Three inductive sensors ride up and down with a press platen and must each notice a fixed target on a post. Design the target.

- The post is round mild steel, 20 mm in diameter, upright. Its axis is the datum.
- The sensor noses are 12 mm across and face the post. Their front plane lies 17 mm from the axis.
- Seen from the sensors' side, their centres pass 8 mm to the right of the axis, and 23 and 54 mm to the left.
- Sensing range is 4 mm; set the gap to half of it.
- They pass at up to 140 mm/s, and the controller needs a signal of at least 0.1 s.
- The sensor bracket passes 25 mm to the right of the axis.
- Oil mist; no load. One per machine, 300 a year.

An inductive sensor sees mild steel at its full range, and the post is mild steel too, so a small S235 plate welded to the post is enough. It is laser-cut, tumbled to take off the sharp edges, and painted with the post.

The post's surface is 10 mm from its axis, and half the sensing range puts the target's face at 15 mm. That sets the thickness at 5 mm.

The plate is 80 mm wide, from 14 mm right of the axis to 66 mm left. All three noses are fully covered, and the bracket still passes 11 mm away.

At 140 mm/s a 0.1 s signal needs 14 mm of height. I take 25 mm, which gives about 0.18 s.

The part in OpenSCAD (millimetres):

```openscad
// Clamp flag. The origin is the middle of its underside, 26 mm left of the post's axis
// and 12.5 mm in front of it, seen from the sensors' side; +X is right, +Y is toward the post.

$fn = 96;

FLAG_T = 5;
CLAMP_FLAG = [80, 25];

translate([-CLAMP_FLAG[0] / 2, -FLAG_T / 2, 0])
    cube([CLAMP_FLAG[0], FLAG_T, CLAMP_FLAG[1]]);
```
